- Carries a centrifuge's upright spindle motor on three rubber mounts.
- Datum: the motor's axis, on the face where the motor stands.
- Mounts: 40 mm across, M8 from above, at radius 100 and at 90°, 210° and 330°.
- Motor: foot of 140 mm, with a 70 mm boss that reaches 12 mm below the datum and a brake of the same width under it. Four M5 screws come from below at radius 65, at 45° to the axes.
- Motor, boss and brake must lift out upward, with this piece left in place.
- Imbalance sensor: two M4 screws at x ±20, y −100. One M5 earth screw is needed near the rim.
- Load: 29 kg, plus a rotating force of 430 N, 211 mm above the datum.
- Room: radius 200.
- 200 a year.

The rotating force tips the motor with 430 N × 0.219 m = 94 N m about the mounts' tops. On three mounts at radius 100 that puts up to 630 N on one of them, and the weight adds 95.

A flat disc is enough. I cut it from 8 mm S235. From a mount to the motor's edge the lever is 30 mm, so a strip 60 mm wide bends with 22 N m, at about 34 MPa. Stiffness matters more than strength here, because a springy plate would add its own sway to the rubber's.

The disc is 240 mm across, so each mount's top lies fully under it. The bore is 70.4 mm: it centres the boss and lets the brake follow when the motor is lifted out.

The sensor sits on the plate itself, where it feels the motor's movement directly. Its threads and the earth thread are tapped in the same jig. Zinc plating conducts, so the earth contact needs no masking.

The part in CadQuery (millimetres):

```python
"""Motor flange. Its underside lies on z = 0; the motor stands on the top face, at z = T8, which is the brief's datum."""

import math
import cadquery as cq

T8 = 7.94
CLEAR = {2: 2.4, 3: 3.4, 4: 4.5, 5: 5.5, 6: 6.6, 8: 9, 12: 13.5}  # clearance holes
MOTOR_EARTH_AT = (98, 42)
MOUNT_R = 100
MOUNT_ANGLES = (90, 210, 330)
FLANGE_R = 120
BOSS_R = 35
TIE_R = 65
IMBALANCE_AT = (0, -100)


def ring(radius, angles):
    return [(radius * math.cos(math.radians(a)), radius * math.sin(math.radians(a))) for a in angles]


def around(middle, offsets):
    return [(middle[0] + x, middle[1] + y) for x, y in offsets]


CROSS = (45, 135, 225, 315)

result = (
    cq.Workplane("XY")
    .circle(FLANGE_R)
    .circle(BOSS_R + 0.2)
    .extrude(T8)
    .faces(">Z")
    .workplane(origin=(0, 0, T8))
    .pushPoints(ring(MOUNT_R, MOUNT_ANGLES))
    .hole(CLEAR[8])
    .pushPoints(ring(TIE_R, CROSS))
    .hole(CLEAR[5])
    .pushPoints(around(IMBALANCE_AT, [(-20, 0), (20, 0)]))
    .hole(4)
    .pushPoints([MOTOR_EARTH_AT])
    .hole(5)
)
```
